Design the open box that holds one day's tablets in four doses. It travels in a pocket and is stacked with six others. Heights are from its underside, lengths from its middle.

- Four doses of at least 8 mL in a row; 2 mm tablets stay apart.
- A clear lid slides lengthwise on it. The lid's plate lies at 15.3 mm and ends at ±53.35 mm. Its skirts are 31.4 mm apart inside at the middle and 31.6 mm at their ends. Below 6.1 mm they turn inward as beads, 29.1 mm apart, which must hold the lid down.
- Lugs at ±35.6 mm stand 0.3 mm in from the beads, with notches beside them at ±34.5 mm. They need something to click against, shut and at each dose.
- The box slides on the lid below, and leaves its holder over an end ramp 4 mm long and 2.2 mm high.
- A thumb presses on the lid with 50 N.
- Food contact, hand washing; 1.4 million a year.

Food-contact PP suits tablets and washing, and is cheap and tough at 1 mm walls. The sides only step inward going down, so a two-plate injection mould opens straight.

That step, at 6.3 mm, takes the width from 30.6 to 28.2 mm, and the lid's beads hook about 0.7 mm under it. Rails along the rim, 31 mm across, guide the skirts with 0.2 to 0.3 mm of play a side.

Upright ribs under the step meet the lugs. Those at ±34.5 mm stand 0.6 mm out and overlap the lugs by 0.45 mm, to hold the lid shut; those at ±13 mm stand 0.4 mm out and give lighter stops at the first two doses. The outer ribs at the far end stop the lid at the third.

Cross walls 26 mm apart make compartments of 8.9 and 9.8 mL. They end 0.4 mm under the rim: too little for a tablet, yet clear of the sliding lid, which lands on them under a hard thumb. A 4 mm radius round the bottom rides up the ramp, and the underside is plain so that it slides.

The part in CadQuery (millimetres):

```python
"""Tray."""

from math import radians, tan
import cadquery as cq

least_draft = 0.5
root_r = 0.3  # inside corners and broken edges
doses = 4
dose_pitch = 26
tray_l, tray_h, tray_end_r, tray_r, tray_draft = 105.5, 15.3, 17, 4, 1
tray_w, side_w, step_w = 31, 30.7, 28.2  # over the rails, and above and below the step
rail_h, step_z = 0.9, 6.3  # the lid runs on a rail along each rim, and hooks under the step
tray_wall, divider_t, divider_drop = 1, 0.8, 0.4  # the cross walls end under the rim, clear of the lid's nose
detent_r, detent_h, detent_z = 0.8, 0.4, 3.3  # the ribs for the first and second dose
stop_x, stop_h = 34.5, 0.6  # higher ribs hold the lid shut, and at the third dose


def slope(length, angle):
    return length * tan(radians(angle))


def tub(inset, side):
    """A tub with round ends, drawn in by inset. side: the corners of a long side, from the floor up."""
    end_x = tray_l / 2 - tray_end_r
    rim_r = tray_end_r - inset
    floor_r = rim_r - slope(tray_h - inset, tray_draft)
    end = (
        cq.Workplane("YZ", origin=(-end_x, 0, 0))
        .polyline([(0, inset), (floor_r, inset), (rim_r, tray_h), (0, tray_h)])
        .close()
        .revolve(180, (0, 0, 0), (0, 1, 0))
    )
    body = (
        cq.Workplane("YZ")
        .polyline([(-floor_r, inset), (floor_r, inset), (rim_r, tray_h), (-rim_r, tray_h)])
        .close()
        .extrude(end_x, both=True)
        .union(end)
        .union(end.rotate((0, 0, 0), (0, 0, 1), 180))
        .edges("<Z")
        .fillet(tray_r - inset)
    )
    section = (
        cq.Workplane("YZ")
        .polyline(side + [(-y, z) for y, z in reversed(side)])
        .close()
        .extrude(tray_l, both=True)
        .edges("|X")
        .filter(lambda edge: abs(abs(edge.Center().y) - side[1][0]) < 1e-3)
        .fillet(root_r)
        .edges("|X and <Z")
        .fillet(tray_r - inset)
    )
    return body.intersect(section)


def pockets():
    """The four compartments of a tray. Their sides follow the step, so that the wall stays even."""
    low, high, knee = step_w / 2 - tray_wall, side_w / 2 - tray_wall, step_z + root_r
    top = tray_h - divider_drop
    rooms = tub(tray_wall, [(low - slope(step_z, tray_draft), tray_wall), (low, knee),
                            (high - slope(tray_h - knee, least_draft), knee + high - low), (high, tray_h)])
    # Cross walls
    foot = divider_t / 2 + slope(top, least_draft)
    divider = (
        cq.Workplane("XZ")
        .polyline([(-foot, 0), (foot, 0), (divider_t / 2, top), (-divider_t / 2, top)])
        .close()
        .extrude(tray_w, both=True)
        .edges("|Y and >Z")
        .fillet(root_r)
    )
    for i in range(doses - 1):
        rooms = rooms.cut(divider.translate(((i - (doses - 2) / 2) * dose_pitch, 0, 0)))

    def at_divider_root(edge):
        """The edges where a cross wall meets the floor and the sides, but not those along its crest."""
        center = edge.Center()
        return (
            abs(center.x) < dose_pitch * (doses - 1) / 2
            and edge.BoundingBox().xlen < divider_t
            and (abs(center.y) > divider_t or center.z < top / 2)
        )

    return rooms.edges().filter(at_divider_root).fillet(root_r)


rail_z = tray_h - rail_h
tray = tub(0, [(step_w / 2 - slope(step_z, tray_draft), 0), (step_w / 2, step_z), (side_w / 2 - slope(rail_z - step_z, least_draft), step_z),
               (side_w / 2, rail_z - (tray_w - side_w) / 2), (tray_w / 2, rail_z), (tray_w / 2, tray_h)])
# Detent ribs under the steps
for x, rise in ((dose_pitch / 2, detent_h), (stop_x, stop_h)):
    spots = cq.Workplane("XY", origin=(0, 0, detent_z)).rarray(2 * x, step_w + 2 * (rise - detent_r), 2, 2)
    tray = tray.union(spots.circle(detent_r).extrude(step_z - detent_z))
    tray = tray.union(spots.sphere(detent_r))
tray = tray.cut(pockets())

result = tray
```
